We need a bearing between a fixed circuit board and a slowly turning aluminium hub in a robot's wrist joint; it also anchors the wires that come up through the hub. The board is 1.6 mm thick, with its underside at z = 0 and a 19 mm hole that has a 2 mm round notch at 180°, centred 9.4 mm out. The hub's journal is 17 mm across, from z = -1 to 4, with a 0.4 mm chamfer round its top and a 10 mm hole for the wires. A magnet ring 22 mm across turns just below z = -1. The 2.6 mm wire bundle is tied at z = 13 and twists by a turn either way. No grease may reach the board. Quantity: 9,000 a year.

It must slide dry on aluminium, and combines a bearing, a cover and a post, so I mould it in acetal.

From below it presses into the board with 0.09 mm of interference, up to a collar 0.8 mm thick. The magnet ring turns 0.2 mm under that collar, so the bush can't drop out. A round key in the board's notch takes the wires' twist, which the press fit alone needn't hold.

Inside, the bore tapers from 17.2 to 17.1 mm. That is the mould's draft. Within the board the press fit closes the bore by about 0.09 mm, so the play goes down to about 0.06 mm there, and is at most 0.2 mm elsewhere. That is too little: a routed 19 mm hole may come out 0.1 mm small, and the hub would then bind. So the bore must become 0.1 mm wider, 17.3 to 17.2 mm. That leaves about 0.16 mm of play within the board, and about 0.06 mm with the smallest hole, and the board's read heads stay centred on the hub to about 0.1 mm. A 1.2 mm lid with a 10 mm hole closes the top and keeps the wires off the hub's turning edge. From the lid a post, 4.5 by 2.4 mm, rises to z = 15, which leaves 2 mm above the tie.

CAD program (CadQuery, mm):

```python
"""Small tube bush."""

import cadquery as cq

PRESS = 0.03  # interference
LEAD = 0.4  # lead-in chamfer

spacer_h, board_t = 20, 1.6
plate_top = 10
tube_d, tube_bore = 12, 10
key_angle, tie_z = 180, 43

board_z = plate_top + spacer_h
journal_d = tube_d + 5
bush_d = journal_d + 2

BUSH_PLAY, BUSH_H, BUSH_LIP, BUSH_KEY_D, TIE_POST_W = 0.2, 4.3, 1.2, 2, 2.4


def corners(profile):
    """(radius, z) of a turned profile that is given as (diameter, z) or (diameter, z, chamfer)."""
    points, out = [cq.Vector(p[0] / 2, p[1]) for p in profile], []
    for k, (p, given) in enumerate(zip(points, profile)):
        beside = (points[k - 1], points[(k + 1) % len(points)])
        out += [p + (q - p).normalized() * given[2] for q in beside] if len(given) > 2 else [p]
    return [(round(p.x, 4), round(p.y, 4)) for p in out]


def turned(profile):
    return cq.Workplane("XZ").polyline(corners(profile)).close().revolve(360, (0, 0, 0), (0, 1, 0))


bush_hollow = turned([
    (0, -0.8),
    (journal_d + BUSH_PLAY + 0.6, -0.8),
    (journal_d + BUSH_PLAY, -0.5),
    (journal_d + BUSH_PLAY / 2, BUSH_H),
    (0, BUSH_H),
]).edges(">Z").fillet(BUSH_LIP / 2)

seat, top = bush_d + 3 * PRESS, BUSH_H + BUSH_LIP
bush = turned([
    (tube_bore, -0.8),
    (seat + 2.5, -0.8),
    (seat + 2.5, 0),
    (seat, 0),
    (seat, board_t),
    (bush_d - 0.2, top, LEAD),
    (tube_bore, top, 0.5),
])

tie_post = (
    cq.Workplane("XY", origin=(0, 0, BUSH_H))
    .transformed(rotate=(0, 0, key_angle))
    .center(tube_bore / 2 - 1 + 4.5 / 2, 0)
    .rect(4.5, TIE_POST_W)
    .extrude(tie_z + 2 - board_z - BUSH_H, taper=1)
)

# takes the wires' twist; the magnet ring under the collar keeps the bush from dropping
bush_key = (
    cq.Workplane("XY")
    .transformed(rotate=(0, 0, key_angle))
    .center(bush_d / 2 - 0.1, 0)
    .circle((BUSH_KEY_D - 0.1) / 2)
    .extrude(board_t)
)

result = bush.union(tie_post).union(bush_key).cut(bush_hollow)
```
